- Reaches back from a lift post on an orchard vehicle, over a fruit bin, and helps to carry the filling gear.
- Datum: the post's rear face, which is 50 mm wide. The rail runs level and straight back from it.
- A 5 mm gusset plate lies flush along the rail's outer side for the first 130 mm.
- A 40 mm wide cross bar lies across the rail with its middle at 800 mm. On the right side of the vehicle, a 40 mm beam is also held at 191 mm. Both are tied on by upright M8 bolts.
- The right rail hangs below the cross bar and the left one lies on top of it. One piece should serve both.
- Load: 200 N down at 800 mm, which is half of a 14 kg filler, tripled for bumps.
- Outdoors, in dew and spray. Six a year.

The rail is a cantilever with a small load at its tip, and needs a flat side for the gusset and flat faces for the cross bar. Square tube gives both: 40 × 40 × 3 in 6061-T6, sawn to 825 mm, which ends 5 mm past the cross bar. It is welded to the post.

At the weld, 200 N × 800 mm / 5100 mm³ = 31 MPa, which is low even for aluminium softened by welding. At rest, with a third of that load, the tip sags by about 1.6 mm.

A bolt tightened across a 3 mm wall would squash the tube. So each 9 mm bolt hole is opened to 14.2 mm in one wall only. A sleeve goes in there and bears on the inside of the far wall, and the clamping force runs through it. Turned over, the same rail fits the other side; the left one simply leaves its hole at 191 mm empty.

The model, in FreeCAD:

```python
"""Top rail."""

from math import cos, radians, sin

import FreeCAD as App
import Part
from FreeCAD import Vector

CLEAR = {2: 2.4, 3: 3.4, 4: 4.5, 5: 5.5, 6: 6.6, 8: 9, 10: 11, 12: 13.5, 14: 15, 16: 16.5}
HALF = 375
TRUSS_T = 5
INNER = HALF - TRUSS_T
POST_Y = 3460
POST_W = 100
POST_BACK = POST_Y + POST_W / 2
TUBE, TUBE_WALL = 40, 3
CRUSH_SLEEVE = (14, 2.5)
SLEEVE_PLAY = 0.2
TOP_RAIL_L = 825
END_BAR_Y = 4310
BIN_Y = 4121
TROUGH = 110
SIDE_T = 3
FILLER_TURN = 52
FILLER_PACKER = 15
SPREADER_AT = (75, -110)


def polar(length, angle, start=(0, 0)):
    return start[0] + length * cos(radians(angle)), start[1] + length * sin(radians(angle))


BEAM_ASIDE = -SPREADER_AT[1] - TROUGH / 2 - SIDE_T - FILLER_PACKER - TUBE / 2
BEAM_MIDDLE = polar(BEAM_ASIDE, FILLER_TURN + 90, (0, BIN_Y))
BEAM_SPAN = ((TUBE / 2 - INNER - BEAM_MIDDLE[0]) / cos(radians(FILLER_TURN)), (END_BAR_Y - BEAM_MIDDLE[1]) / sin(radians(FILLER_TURN)))
BEAM_BOLTS = [polar(s, FILLER_TURN, BEAM_MIDDLE) for s in BEAM_SPAN]  # where the filler's beam crosses the right top rail and the end bar


def box_tube(w, h, wall, length):
    outer = Part.makeBox(w, length, h, Vector(-w / 2, 0, -h / 2))
    inner = Part.makeBox(w - 2 * wall, length, h - 2 * wall, Vector(wall - w / 2, 0, wall - h / 2))
    return outer.cut(inner)


def sleeved_holes(shape, z, across, wall, points):
    """For M8 bolts across a tube: a sleeve passes the wall at the plane, and clamps the far one."""
    down = Vector(0, 0, -1)
    for x, y in points:
        shape = shape.cut(Part.makeCylinder(CLEAR[8] / 2, across, Vector(x, y, z), down))
        shape = shape.cut(Part.makeCylinder((CRUSH_SLEEVE[0] + SLEEVE_PLAY) / 2, wall, Vector(x, y, z), down))
    return shape


part = box_tube(TUBE, TUBE, TUBE_WALL, TOP_RAIL_L)
part = sleeved_holes(part, TUBE / 2, TUBE, TUBE_WALL, [(0, y - POST_BACK) for y in (BEAM_BOLTS[0][1], END_BAR_Y)])

result = part.removeSplitter()
Part.show(result)
```
